- Where a robot's camera neck comes out of the mast's sloping top, a gap shows and rain runs in. This ring hides and closes it.
- Datum: the point where the neck's axis crosses the top's outer face.
- Neck: upright aluminium tube, 110 mm across.
- Top: a plastic cap that slopes by 16 degrees, with an upright round hole of 111 mm for the neck.
- The head's dish begins 58 mm above the datum and is wider than the neck.
- The cap is lowered over the neck with the ring on it.
- No load but wind and rain. It is in plain view.
- 60 a year.

An upright tube cuts a sloping face in an ellipse, so a turned ring would gape on two sides. I print the collar in resin, where the slanted foot costs nothing extra and the surface is fine enough to paint.

Its foot lies on the slope and its bore stands upright, 110.4 mm wide, so it slides down the neck with 0.2 mm all round. Silicone fills that.

From the neck it flares outward in a hollow curve, from 1.4 mm thick at the top to about 8 at the foot. That laps well past the half-millimetre gap round the neck, gives the glue a seat on the cap and sheds water outward. The foot ends in a blunt edge 1 mm high, since a feather edge would chip.

It is 10 mm tall. On the high side of the slope its top is about 26 mm above the datum, which leaves some 32 mm to the dish.

The model, in CadQuery:

```python
"""Neck collar, drawn where it sits on the robot: the datum is at (418, 0, 1210), z is up and the top slopes down toward +x."""

import math
import cadquery as cq


def sin(angle):
    return math.sin(math.radians(angle))


def cos(angle):
    return math.cos(math.radians(angle))


MAST_X = 418
CAP_Z = 1210
CAP_SLOPE = 16
NECK_D = 110
NECK_Z = 1160
NECK_TOP = 1268

outlines = []
for rise, flare in ((1, 8), (4, 4.5), (10, 1.6)):
    slope = cq.Plane((MAST_X, 0, CAP_Z + rise), (0, 1, 0), (sin(CAP_SLOPE), 0, cos(CAP_SLOPE)))
    outline = cq.Workplane(slope).ellipse(NECK_D / 2 + flare, NECK_D / 2 / cos(CAP_SLOPE) + flare)
    outlines.append(outline.val())

part = cq.Workplane(obj=cq.Solid.makeLoft(outlines))
skirt = cq.Solid.extrudeLinear(part.faces("%PLANE").faces("<Z").val(), cq.Vector(0, 0, -1))
neck = (
    cq.Workplane("XY", origin=(MAST_X, 0, NECK_Z))
    .circle((NECK_D + 0.4) / 2)
    .extrude(NECK_TOP - NECK_Z)
)

result = part.union(cq.Workplane(obj=skirt)).cut(neck)
```
